Hang the left drive wheel of a 45 kg robot from its side rail. Take the axle's centre at the rail's outer face as datum: the rail spans 32 to 52 mm above it, with M6 threads 42 mm up, at 8 mm ahead of the axle and 12, 32 and 52 mm behind it. Three M6 screws on a 51 mm circle, one straight below the axle, clamp a bearing housing outside and a gearmotor inside. The bracket must hold in a bearing ring 28 mm across, while a 16 mm shaft passes. The motor's case, 72 mm across, begins 30 mm inward. The wheel brings 220 N upward, 35 mm outboard, 110 N sideways at the floor 90 mm below the axle, and 18 N m when jammed. Nothing may stand ahead of the box's front, 40 mm from the axle. Ten a year.

Weight and side scrub together bend the plate outward along its row of rail bolts: 220 N x 35 mm + 110 N x 132 mm = 22 N m. The plate is 92 mm wide there, 66 mm net of four 6.6 mm holes. In 4 mm steel the stress is 127 MPa, safe for S235; 3 mm would give 225 MPa, almost yield.

At ten a year it is laser-cut and bent once, with no tool of its own. The 24 mm bore covers the bearing ring's edge by 2 mm all round and clears the shaft by 4 mm. Below the rail, the front edge is bent inward as a lip that stiffens the plate. The lip ends 29 mm inward, 1 mm short of the motor's case, and its face is flush with the box's front. It stops 2 mm under the rail, and a step with a rounded corner sets the bolted tab back from the bend.

CAD program (OpenSCAD, mm):

```openscad
// Left bracket. From the axle's centre at the rail's outer face, x runs forward, y up and z outboard.

$fn = 96;
eps = 0.01;

CLEAR_6 = 6.6;
BOX_D = 450;
FRAME_Z = 122;
TUBE = 20;
TUBE_Z = FRAME_Z + TUBE / 2;
AXLE_Y = -185;
WHEEL_D = 180;
AXLE_Z = WHEEL_D / 2;
BRACKET_T = 4;
BRACKET_R = 4;
BRACKET_LIP = 33;
BRACKET_LOW = 36;
BRACKET_BACK = 64;
BRACKET_BORE = 24;
BRACKET_FRONT = BOX_D / 2 + AXLE_Y;
BRACKET_TOP = FRAME_Z + TUBE - AXLE_Z;
LIP_TOP = FRAME_Z - AXLE_Z - 2;
RAIL_BOLTS = [for (k = [0:3]) [-8 + 20 * k, TUBE_Z - AXLE_Z]];
MOTOR_SCREWS = [for (a = [30, 150, 270]) 51 / 2 * [cos(a), sin(a)]];  // wiper motor face: three M6 on a circle of 51

// The bracket's plate, with its lip drawn out flat as far as x = -front.
module bracket_outline(front) {
    bend = BRACKET_R + BRACKET_T - BRACKET_FRONT;
    corner = 2 * BRACKET_R;
    inner = BRACKET_T - 1;
    run_out = front + 2 * corner;  // keeps the front edge's corners square once trimmed
    difference() {
        intersection() {
            offset(r = -inner) offset(r = inner + corner) offset(delta = -corner)
                polygon([
                    [-run_out, -BRACKET_LOW],
                    [BRACKET_LOW - 8, -BRACKET_LOW],
                    [BRACKET_BACK, LIP_TOP],
                    [BRACKET_BACK, BRACKET_TOP],
                    [bend + BRACKET_T, BRACKET_TOP],
                    [bend + BRACKET_T, LIP_TOP],
                    [-run_out, LIP_TOP]
                ]);
            translate([-front, -BRACKET_LOW - 1])
                square([front + BRACKET_BACK + 1, BRACKET_LOW + BRACKET_TOP + 2]);
        }
        circle(d = BRACKET_BORE);
        for (p = concat(MOTOR_SCREWS, RAIL_BOLTS))
            translate(p) circle(d = CLEAR_6);
    }
}

// Section of the bend and lip, with x forward and y outboard.
module lip_profile() {
    outer = BRACKET_R + BRACKET_T;
    translate([outer - BRACKET_FRONT, -BRACKET_R]) {
        intersection() {
            difference() {
                circle(outer);
                circle(BRACKET_R);
            }
            translate([-outer, 0]) square(outer);
        }
        // runs into the plate
        translate([-eps, BRACKET_R]) square([2 * eps, BRACKET_T]);
    }
    translate([-BRACKET_FRONT, BRACKET_T - BRACKET_LIP])
        square([BRACKET_T, BRACKET_LIP - outer]);
}

module right_bracket() {
    outer = BRACKET_R + BRACKET_T;
    linear_extrude(BRACKET_T) bracket_outline(BRACKET_FRONT - outer);
    translate([0, LIP_TOP, 0]) rotate([90, 0, 0])
        linear_extrude(BRACKET_LOW + LIP_TOP) lip_profile();
}

mirror([1, 0, 0]) right_bracket();
```
